Our pump motor stands upright and needs a closure at its top that carries the upper bearing. Measure from the housing's top face, which has a 172 mm bore and four M6 threads on a 202 mm circle.

The bearing, 25 × 52 × 15 mm, starts 1 mm up. It must slide as the shaft warms, under a wave washer that is 2.4 mm high at its 100 N preload. Above that goes a 22 × 40 × 7 mm lip seal. The rotor's air gap is 0.5 mm. The winding ends 5 mm below the face, within 74 mm radius.

A fan turns above, its hub starting at 33 mm. It blows down between this part and a fan cover of 111 mm inside radius, onto the fins of the housing, which is 89.5 mm in radius between them. The gaps between fins admit a finger, and no finger may get to the fan. The motor is hosed: IP55. Annual quantity 3,000.

Besides holding a bearing, this part has to let air past and keep fingers out. The passage between its rim and the fan cover is 111 − 89.5 = 21.5 mm wide, enough for a finger. A ring from 97.5 to 103 mm radius, carried by the four screw lugs, splits it into two slots of 8 mm.

Die-cast A380 gives ring, lugs and ribs in one shot. The top wall is 3.5 mm thick, with eight 3 mm ribs beneath it from the hub to the skirt.

The 52 mm bearing seat runs up to 1 + 15 + 2.4 = 18.4 mm, which gives the wave washer its working height and lets the bearing slide. The seal sits above, against a ledge. Both seats and the 171.96 mm register open downward, so they are turned in one clamping and the rotor stays central in the stator.

The hub ends at 29 mm, 4 mm under the fan.

CAD program (CadQuery, mm):

```python
"""End shield."""

import math
import cadquery as cq

PLAY = 0.04  # off the diameter of a spigot or sliding seat
LUG_R = 101
LUG_W = 16
REGISTER_R, REGISTER_H = 86, 5
SEAL_LEDGE = 3.5
HOUSING_R = 89.5
UPPER_BEARING, UPPER_BEARING_Z, WAVE_H = (25, 52, 15), 1, 2.4  # 6205
UPPER_SEAL, UPPER_SEAL_Z = (22, 40, 7), 19.5  # DIN 3760
SHIELD_RIM, SHIELD_LUG_T, SHIELD_HUB_H = 4, 8, 29
GUARD_R, GUARD_T = (97.5, 103), 3.5  # a ring that leaves two slots of 8 in the air's way out, too narrow for a finger


def outline(points):
    """A face through corners (u, v), or (u, v, radius) where the corner is rounded."""
    corners = [p[:2] for p in points]
    face = cq.Sketch().polygon([*corners, corners[0]])
    for u, v, *radius in points:
        if radius:
            face = face.vertices(cq.selectors.NearestToPointSelector((u, v, 0))).fillet(radius[0]).reset()
    return face


def revolved(points):
    """A ring or disc about z, from its section (r, z)."""
    return cq.Workplane("XZ").placeSketch(outline(points)).revolve(360, (0, 0, 0), (0, 1, 0))


def seal_seat(r, mouth, floor, end):
    """From the bearing's side: a lead-in, the seat, and the ledge that the seal is pressed against."""
    return [(r + 0.4, mouth), (r, mouth + math.copysign(1.1, floor - mouth)), (r, floor), (r - SEAL_LEDGE, floor), (r - SEAL_LEDGE, end)]


REGISTER = REGISTER_R - PLAY / 2
WAVE_TOP = UPPER_BEARING_Z + UPPER_BEARING[2] + WAVE_H
SHIELD_SKIN = [(HOUSING_R, SHIELD_RIM), (84.5, 4.5, 1), (83.5, 15, 4), (31.5, 15, 2), (31, WAVE_TOP + 4, 2), (25, WAVE_TOP + 4, 1), (24.8, SHIELD_HUB_H)]
SHIELD_ROOM = [(30.5, -2), (31.2, 11.5, 2), (80, 11.5, 2), (81.5, -REGISTER_H)]
SHIELD_BORE = [(UPPER_BEARING[1] / 2 + 0.4, -2), (UPPER_BEARING[1] / 2, -1), (UPPER_BEARING[1] / 2, WAVE_TOP),
               *seal_seat(UPPER_SEAL[1] / 2, WAVE_TOP, UPPER_SEAL_Z + UPPER_SEAL[2], SHIELD_HUB_H)]


def shield_lugs():
    """Lugs, drafted both ways from the rim's plane."""
    section = (
        cq.Sketch()
        .parray(LUG_R - 6, 0, 360, 4)
        .rect(12 + LUG_W, LUG_W)
        .reset()
        .vertices()
        .fillet(3)
        .reset()
    )
    return (
        cq.Workplane("XY", origin=(0, 0, SHIELD_RIM))
        .placeSketch(section)
        .extrude(SHIELD_LUG_T / 2, taper=3)
        .mirror("XY", (0, 0, SHIELD_RIM), union=True)
        .cut(cq.Workplane("XY", origin=(0, 0, -1)).circle(REGISTER_R - 3).extrude(SHIELD_LUG_T + 2))
    )


inner, outer = GUARD_R
guard = revolved([(inner, SHIELD_RIM), (outer, SHIELD_RIM), (outer - 1.5, SHIELD_RIM + GUARD_T), (inner + 1.5, SHIELD_RIM + GUARD_T)])

ribs = cq.Workplane("XY", origin=(0, 0, 12)).polarArray(56, 0, 360, 8).rect(52, 3).extrude(-7, taper=3)

lug_holes = cq.Workplane("XY", origin=(0, 0, -10)).polarArray(LUG_R, 0, 360, 4).circle(3.3).extrude(50)

shield = (
    revolved([(REGISTER - 0.5, -REGISTER_H), (REGISTER, 0.5 - REGISTER_H), (REGISTER, 0), (HOUSING_R - 0.2, 0), *SHIELD_SKIN, *SHIELD_BORE[::-1], *SHIELD_ROOM])
    .union(shield_lugs())
    .union(guard)
    .union(ribs)
    .cut(lug_holes)
)

result = shield
```
